Dust and splashes must stay out of a robot's elbow where its cap meets the housing. The housing is a cylinder, 127 mm outside and 119 mm inside, cut off at 14° to square, and the cap's edge runs parallel to that cut. Four posts inside set the gap between the two at 2 mm, whatever the screws' tightness. The seal should stay on the cap when a technician opens the joint, survive many openings, and not show outside or hang into the bore. With one in each arm, that makes 1,500 a year.

Because the posts fix the gap, the seal has to supply its own pressure. Foam 3 mm thick, squeezed to 2 mm, gives up a third of its height and follows painted, uneven edges without loading the cap. It has to be a closed-cell foam, such as EPDM sponge: an open-cell one, squeezed by only a third, would soak up splashes and let them through.

A cylinder cut at 14° has an elliptical edge, longer by 1/cos 14° = 1.03 in one direction. The outside is therefore 126.8 x 130.7 mm and the inside 119.4 x 123.1 mm. A round ring would run off the edge at two places. The outline stays 0.1 mm inside the housing's outer edge and 0.2 mm clear of the bore, which leaves a band 3.7 mm wide.

It is cut from sheet on a steel-rule die in one stroke, with adhesive on one face, and stuck to the cap. The screws pass inside it, so it needs no holes.

CAD program (build123d, mm):

```python
"""Elbow gasket."""

from math import cos, radians
from build123d import *

CAST = "aluminium A356"
RIM_SLANT = 14
GASKET_T = 3
TIE_Z = 1.5


class SmallKit:
    """Shaft end, brake, encoders, wire tube and board of the wrist modules; heights are above the rear plate"""
    name = "Small"
    shaft_d, shaft_bore, shaft_end, cam_bore, seal_d, seal_w = 15, 10, 10.7, 13, 21, 3
    tube_d, tube_wall, tube_seal_d, steady, steady_d, steady_w = 9, 0.7, 13, "679", 14, 3
    hub_d, hub_t, sleeve_d, sleeve_l, hub_pcd, hub_m, hub_screw_l, hub_sunk = 26, 2, 12, 7, 19, 2.5, 6, 4.5
    encoder_d, encoder_w, reader_l, reader_w, reader_angle, bridge_w = 23, 2.2, 5, 10, 180, 18
    foot_r, foot_t, small_m, small_l = 27, 2.5, 2, 6  # of read head and bridge
    star_d, star_root, star_t, star_bore, disc_d, disc_t, disc_flat, nut_flats, nut_t, tab_w = 30, 25.4, 1.5, 14, 24, 0.8, 6.2, 17, 2, 3
    solenoid, solenoid_pitch, stroke, pin_d, stem_d, stem_l = (15, 8, 10), 8, 2.5, 4, 2.5, 3
    pin_spring = (0.5, 1)  # N with the pin fallen and drawn back; 0.3 throws it in between two teeth at full speed
    hot_pull = (0.8, 2)  # N of the hot coil: pulling the fallen pin, and holding it back
    guide_l, bracket_w, bracket_pitch, bracket_m, bracket_l = 5, 16, 10, 2.5, 16
    board_d, board_flat, board_back, board_hole = 68, 31.5, 25.5, 14
    standoff_angles, standoff_r, standoff_l, stud_l = (35, 157, 214, 325), 23, 17, 4
    leads_r, leads_slot, phase_wire, phase_pitch, power_wire = 21, (9, 5), 1.4, 1.7, 1.7
    # The onward wires: their tie (x, y, the way they run, the span of its slots), and the corners of their slack loop from there to the axis (x, y, height over the board)
    tie, loop = (14, 19, 270, 5.2), ((14, 25.5, TIE_Z), (-2, 29, 6), (0, 0, 8))
    # The mouths of the board's sockets: x, y, height over the board, pitch, and the way they face
    power_in, power_on, power_fused = (28, -3.9, 3.5, 3.5, 0), (10.8, -6, 3.5, 3.5, 90), (16.5, 4.5, 3, 2.54, 90)
    can_in, can_on = (28, 3.9, 2.2, 1.25, 0), (-8, 8.5, 2.2, 1.25, 0)
    motor_plug, brake_plug, encoder_plug = (-14.5, 19.5, 2.5, 3, 180), (-9, -28.5, 3, 2, 270), (-22, 0, 1.5, 1, 180)
    sensor_plug, sensor_riser = (-9.5, 29.3, 1.5, 1, 180), -22


class LargeKit:
    """The same for the shoulder and elbow modules"""
    name = "Large"
    shaft_d, shaft_bore, shaft_end, cam_bore, seal_d, seal_w = 25, 17, 14.6, 22, 32, 4
    tube_d, tube_wall, tube_seal_d, steady, steady_d, steady_w = 15, 1, 21, "6702", 21, 4
    hub_d, hub_t, sleeve_d, sleeve_l, hub_pcd, hub_m, hub_screw_l, hub_sunk = 36, 3, 19, 9, 28, 3, 8, 6.5
    encoder_d, encoder_w, reader_l, reader_w, reader_angle, bridge_w = 32, 3, 8, 14, 190, 28
    foot_r, foot_t, small_m, small_l = 40, 3.5, 3, 8
    star_d, star_root, star_t, star_bore, disc_d, disc_t, disc_flat, nut_flats, nut_t, tab_w = 45, 39, 2, 22, 36, 1, 10, 26, 2.5, 4
    solenoid, solenoid_pitch, stroke, pin_d, stem_d, stem_l = (20, 11, 12), 10, 3, 5, 3, 4
    pin_spring = (1, 2)  # 0.7 is needed at the elbow's full speed
    hot_pull = (1.5, 3.5)
    guide_l, bracket_w, bracket_pitch, bracket_m, bracket_l = 9, 22, 14, 4, 20
    board_d, board_flat, board_back, board_hole = 100, 47, 45.5, 20
    standoff_angles, standoff_r, standoff_l, stud_l = (53, 172, 209, 298), 40, 23, 6
    leads_r, leads_slot, phase_wire, phase_pitch, power_wire = 38.7, (15, 5), 2.6, 3.4, 3.4
    tie, loop = (-27.5, -28.5, 0, 8.6), ((-42, -28.5, TIE_Z), (-42, 10, 16.5), (0, 0, 16.5))
    power_in, power_on, power_fused = (32, -16, 4, 7.2, 0), (-12, -28.5, 7.5, 7.5, 180), (-18.5, -18, 3.5, 3.5, 270)
    can_in, can_on = (43, 8, 2.2, 1.25, 0), (-20.2, -36, 2.2, 1.25, 90)
    motor_plug, brake_plug, encoder_plug = (-30, 21, 4, 6, 180), (-13, -46, 3, 2, 270), (-39, -5, 1.5, 1, 180)
    sensor_plug, sensor_riser = (-18, 41, 1.5, 1, 180), -31.5


class Elbow:
    """J3."""
    name, shell, kit, alloy = "Elbow", "Elbow", LargeKit, CAST
    harness, onward_wire, lift = "Elbow", SmallKit.power_wire, 0
    barrel_d, neck_d, wall, blend_r = 127, 125, 4, 3.5
    port_x, top_z, rim_z, band_w = 81, 80, 52, 7.5
    out = 77.5
    crease, swoop = 0.8, 22
    cap_wall, cap_edge, bead, bead_h, ribbed = 3, 3.5, 1.3, 4.5, True
    post_angles, post_r, post_m, post_l, recess_d = (45, 135, 225, 315), 54.5, 4, 40, 10
    flange_d, flange_t, sunk, proud, locating_z = 119, 8.5, 7.5, 1.5, 2
    coupling_pcd, coupling_m, coupling_l, keyhole_d = 105, 5, 18, 11
    rib, hub_ring_r, mid_ring_r, pocket_r = 4, 24, 44, 2.5
    ledge_bore, ledge_t, mount_pcd, mount_m, mount_l, mount_n = 88, 10, 99, 5, 25, 8
    foot_d, foot_h, ledge_dowel_l, roller_d, collar_bore = 109, 15, 18, 5.5, 67
    bearing_t, inner_d, inner_h, pilot_d, flange_pcd, flange_m, flange_l = 11, 74, 14.5, 38, 52, 6, 16
    gear, spline_d, spline_w, cup_l, spline_pcd, spline_m, spline_l, spline_n = 25, 85, 10, 21.8, 75, 4, 16, 16
    boss_d, boss_t, boss_pilot, boss_pcd, boss_m, boss_l, boss_n, dowel_d = 40, 5, 20, 30, 6, 12, 8, 4
    spring, spring_n, spring_set = (34.6, 22.4, 0.5, 1.2), 2, 0.5  # 235 N: the star slips at 2.45 N m, 245 at the joint
    case_d, web_recess, web_t, case_l, cord = 98, 3, 13, 51.5, 1.5
    stator_d, stack, winding, gap_d, rotor_bore, stator_rim = 85, 23, 5.5, 63, 51, 2.2
    ball, ball_d, ball_w, ball_grip, wave_gap = "6805", 37, 7, 0.015, 1.5
    wave_turns, wave_t, wave_free, wave_load = 4, 0.3, 3, 200
    plate_d, plate_t, plate_pcd, plate_m, plate_l, plate_n = 117, 6, 91.5, 3, 12, 4


def gasket_radii(m):
    return m.barrel_d / 2 - 0.1, m.barrel_d / 2 - m.wall + 0.2


m = Elbow

with BuildPart() as part:
    with BuildSketch():
        for r, mode in zip(gasket_radii(m), (Mode.ADD, Mode.SUBTRACT)):
            Ellipse(r / cos(radians(RIM_SLANT)), r, mode=mode)
    extrude(amount=GASKET_T)

result = part.part
```
